Inside a robot's chest, one cross member joins two fixed arms to the welded frame. From the body's axis, 25 mm wide posts meet it from below and above at x = ±64 and a 25 mm strut from the front at x = 0; the arms' mounting plates close its ends at x = ±162.5, and on the way there it passes round holes of 38 mm in the skin. When a guest leans on the tray between the hands, each arm brings about 150 N downward at x = ±187 and 30 N m of twist about the bar's own axis, and the tray, 230 mm ahead, should not visibly sag. The firm builds 150 robots a year.

Twist is the larger load, so a closed section is right. I take square steel tube, 25 x 25 x 1.5 mm, sawn to 325 mm. Its flat faces meet the posts and strut at their own width and weld without any shaping, and it is coated with the frame.

Across rounded corners the tube measures about 34 mm, so it passes the 38 mm holes with 2 mm to spare. A 30 mm tube would not fit through.

Beyond the post, 150 N at 110 mm bends it with 16.6 N m, or 16 MPa. The twist adds 30,000 / (2 × 23.5² × 1.5) = 18 MPa of shear. Together that is about 35 MPa, against a yield of 235. The free 86 mm twists by 0.0017 rad, which lowers the tray by 0.4 mm at 230 mm.

The model, in CadQuery:

```python
"""Shoulder bar, drawn along z: z = 0 is its end at x = -162.5 on the robot, and z = 325 the one at x = 162.5."""

import cadquery as cq

ARM_X = 187
HEAVY_T = 6
TUBE = 25
TUBE_WALL = 1.5
TUBE_R = 2
ARM_TUBE = 25
ARM_FLANGE_X = ARM_X - ARM_TUBE / 2 - HEAVY_T
BAR_LENGTH = 2 * (ARM_FLANGE_X - HEAVY_T)
length = BAR_LENGTH

bore = (
    cq.Workplane("XY")
    .rect(TUBE - 2 * TUBE_WALL, TUBE - 2 * TUBE_WALL)
    .extrude(length)
    .edges("|Z")
    .fillet(TUBE_R - TUBE_WALL)
)
tube = (
    cq.Workplane("XY")
    .rect(TUBE, TUBE)
    .extrude(length)
    .edges("|Z")
    .fillet(TUBE_R)
    .cut(bore)
)

result = tube
```
